On a training drone's nose, this part carries a 19 mm wide camera and keeps the battery from sliding into it. Taking the motor plate's upper face as z = 0 and the aircraft's centre as y = 0, nose negative: the 3 mm plate ends at y = −78 with a notch 30 mm wide back to y = −54, and has two M3 holes at x = ±20, y = −66. The camera, 14 mm deep and 19 mm high with an M2 thread in each side and a 13 mm lens that stands 5 mm out of its front, pivots at y = −68, z = −7.5 and is tilted by hand from 30° up to straight down; the 180 g battery's end is at y = −53, from z = −37 to −13, and pushes forward with 30 N in a crash. The yearly need is 600.

The camera hangs below the plate and the fixing holes are on top, so the part is a fork through the notch. A 5 mm flange lies on the plate, and two 3 mm cheeks drop 19.3 mm apart, 2.35 mm clear of the notch on each side. M2 screws through 2.4 mm holes clamp the camera at any tilt. Their axis lies 4.5 mm below the plate's underside, where a driver reaches them from the side. A powder print can come out 0.3 mm narrow, and a 19 mm gap would then pinch the camera or keep it out. So the gap between the cheeks and the flange's mouth are both 19.3 mm wide; the screws draw the cheeks in.

A 3 mm bulkhead joins the cheeks 1.5 mm ahead of the battery. It starts 9 mm below the camera's pivot: its nearest corner, rounded to 1 mm, is 14.2 mm away; the camera's body sweeps 11.8 mm and its lens 13.6 mm. Under 30 N the bulkhead bends at 30 × 19.3 / 8 / 28.5 = 2.5 MPa.

Flange, cheeks and bulkhead lie in three directions. At 600 a year, printing them in PA12 powder needs no mould, and the nylon is tough enough for crashes.

The part in CadQuery (millimetres):

```python
"""Camera holder. A fork on the nose, with two cheeks that clamp the camera below the plate, where a driver reaches its screws; z = 0 on the plate.
A bulkhead between the cheeks stops the battery short of the camera."""

import cadquery as cq

FOOT_H = 6
DECK_T, PLATE_T = 1.5, 3  # top and landing plate, motor plate
BAY_H = 35
Z_BAY = FOOT_H + DECK_T
Z_UNDER = Z_BAY + BAY_H
Z_PLATE = Z_UNDER + PLATE_T
BODY_W = 52
BODY_L = 156
NOSE_NOTCH, HOLDER_SCREW, HOLDER_T = (30, 24), (20, -66), 5
CAMERA_W, CAMERA_AT, CHEEK_T = 19, (0, -68, 38), 3
CAMERA_PLAY = 0.3  # between the cheeks and in the flange's mouth, for a print that comes out narrow
BULKHEAD_Y, BULKHEAD_ZS = -54.5, (10, 29)  # the battery's end stop


def pair(x, y):
    return [(x, y), (-x, y)]


inner, (_, y, z) = (CAMERA_W + CAMERA_PLAY) / 2, CAMERA_AT
front, root, z = y - 7, -BODY_L / 2 + NOSE_NOTCH[1] - 1, z - Z_PLATE
low, high = (level - Z_PLATE for level in BULKHEAD_ZS)

flange = (
    cq.Workplane("XY")
    .center(0, (front + root + 6) / 2)
    .rect(BODY_W - 2, root + 6 - front)
    .extrude(HOLDER_T)
    .edges("|Z")
    .fillet(6)
)
mouth = (
    cq.Workplane("XY")
    .center(0, front)
    .rect(2 * inner, 2 * (root - front))
    .extrude(HOLDER_T)
    .edges("|Z")
    .fillet(1)
)

corners = [(front, z - 12, 8), (BULKHEAD_Y - 2 * CHEEK_T, low, 3), (BULKHEAD_Y, low, 1)]
cheek = (
    cq.Workplane("YZ", origin=(inner, 0, 0))
    .polyline([c[:2] for c in corners] + [(BULKHEAD_Y, 0), (front, 0)])
    .close()
    .extrude(CHEEK_T)
)
for cy, cz, radius in corners:
    corner = cq.selectors.NearestToPointSelector((inner + CHEEK_T / 2, cy, cz))
    cheek = cheek.edges("|X").edges(corner).fillet(radius)

bulkhead = (
    cq.Workplane("XY")
    .box(2 * inner, CHEEK_T, high - low, centered=(True, False, False))
    .translate((0, BULKHEAD_Y - CHEEK_T, low))
    .edges("|X")
    .fillet(1)
)

camera_screws = cq.Workplane("YZ", origin=(0, y, z)).circle(2.4 / 2).extrude(CAMERA_W, both=True)
holder_screws = cq.Workplane("XY").pushPoints(pair(*HOLDER_SCREW)).circle(3.4 / 2).extrude(HOLDER_T)

result = (
    flange.cut(mouth)
    .union(cheek)
    .union(cheek.mirror("YZ"))
    .union(bulkhead)
    .cut(camera_screws)
    .cut(holder_screws)
)
```
